Two of a quadcopter's four rotors turn anticlockwise seen from above, and each needs a seven-inch (178 mm) propeller that lifts at least 22 N at 22,000 rpm for no more than 0.33 N m. It sits on a flat 13 mm face; measured up from there, the shaft has a ground 4.98 mm land to 5.7 mm, an M5 thread begins at 7.5 mm, and a locknut with an 11.5 mm flange clamps it from above. The next rotor's axis is 196 mm away. Grit, grass and hard landings are part of the job, and 2,000 are needed a year.

A twisted aerofoil repeated 2,000 times a year belongs in a mould. I choose nylon with 30 % glass, which is stiffer and stronger than plain polycarbonate.

Three blades reach 89 mm from the axis and leave 18 mm to a neighbouring disc of the same size. The chord is about 19 mm at its widest. Thickness falls from 3.5 mm near the hub to 1 mm at the tip, and the trailing edge is 0.35 mm. I estimate 24 N for 0.27 N m, to be tested on a thrust stand.

At 22,000 rpm a blade of 2.2 g, centred 38 mm out, pulls 0.0022 x 0.038 x 2304² = 440 N. Near the root it has 30 mm² of section, so the pull alone makes about 15 MPa. There it thickens and flares into the hub. The lift bends that section too: 8 N a blade, some 55 mm further out, is 440 N mm on a modulus of about 10 mm³, or 44 MPa. The pull holds the blade straighter and takes off part of this, so the two make 60 MPa at most. This nylon breaks at about 100 MPa when moist.

The hub is 14 mm across, with 0.6 degrees of draft. At 8 mm high it brings the nut just past the start of the thread. The 5 mm bore is reamed to centre on the ground land.

The part in CadQuery (millimetres):

```python
"""Propeller anticlockwise."""

import math
import cadquery as cq

SHAFT_D = 5
HUB_D, HUB_H, HUB_BORE, BLADES = 14, 8, SHAFT_D, 3  # the bore is reamed, and centres on the shaft's ground land
BLADE_ROOT = [(5.4, -4.2, 2, 4.2, 4.9, 5.6), (6.6, -4.8, 1.9, 4.8, 5.2, 5.4), (7.3, -4.8, 1.9, 4.8, 5.5, 4.5), (8.3, -5.1, 1.8, 5.1, 5.8, 3.9),
              (10, -5.7, 1.5, 5.8, 6.3, 3.5)]  # it flares into the hub
BLADE = BLADE_ROOT + [(13, -6.7, 1.1, 7, 6.8, 3.1), (18, -7.8, 0.6, 8.5, 7.1, 2.6), (26, -8.2, 0.4, 9.8, 7.2, 2.2), (36, -7.4, 0.8, 10.6, 7.2, 1.85),
                      (46, -6.4, 1.6, 10.9, 7.1, 1.6), (56, -5.5, 2.6, 10.5, 6.9, 1.45), (66, -4.5, 3.4, 9.6, 6.7, 1.3), (76, -3.5, 4.1, 8.1, 6.5, 1.2),
                      (83, -2.9, 4.6, 6.7, 6.3, 1.15), (86.5, -2.6, 4.9, 5.3, 6.2, 1.1), (89, -2.4, 5.2, 0.8, 5.7, 1)]
TRAILING_EDGE, CAMBER, DRAFT = 0.35, 0.035, 0.6


def camber_line(row, t):
    """The point at t along a blade's chord, from the trailing edge. A section lies on the cylinder of its radius; the two at the ends are flat."""
    radius, y0, z0, y1, z1, _ = row
    y = y0 + (y1 - y0) * t
    x = math.sqrt(radius ** 2 - (y0 if row in (BLADE[0], BLADE[-1]) else y) ** 2)
    return cq.Vector(x, y, z0 + (z1 - z0) * t + 4 * CAMBER * (y1 - y0) * t * (1 - t))


def blade_section(row):
    """An aerofoil with the thickness form of the NACA four-digit series: a round nose and a thin trailing edge."""
    points = []
    for k in range(-8, 9):
        s = 1 - math.cos(k * math.pi / 16)  # from the nose
        form = 2.969 * math.sqrt(s) - 1.26 * s - 3.516 * s ** 2 + 2.843 * s ** 3 - 1.036 * s ** 4
        thick = (row[5] - 0.3 * TRAILING_EDGE) * form + TRAILING_EDGE * s
        points.append(camber_line(row, 1 - s) + cq.Vector(0, 0, math.copysign(thick / 2, k)))
    skin = cq.Edge.makeSpline(points, parameters=list(range(len(points))))
    return cq.Wire.assembleEdges([skin, cq.Edge.makeLine(points[-1], points[0])])


lean = math.tan(math.radians(DRAFT)) * HUB_H
blade = cq.Workplane(obj=cq.Solid.makeLoft([blade_section(row) for row in BLADE]))
propeller = (
    cq.Workplane(obj=cq.Solid.makeCone(HUB_D / 2, HUB_D / 2 - lean, HUB_H))
    .rotate((0, 0, 0), (0, 0, 1), 180 / BLADES)
    .edges(">Z")
    .fillet(0.5)
)
for i in range(BLADES):
    propeller = propeller.union(blade.rotate((0, 0, 0), (0, 0, 1), i * 360 / BLADES))

result = propeller.faces(">Z").workplane(origin=(0, 0, 0)).hole(HUB_BORE)
```
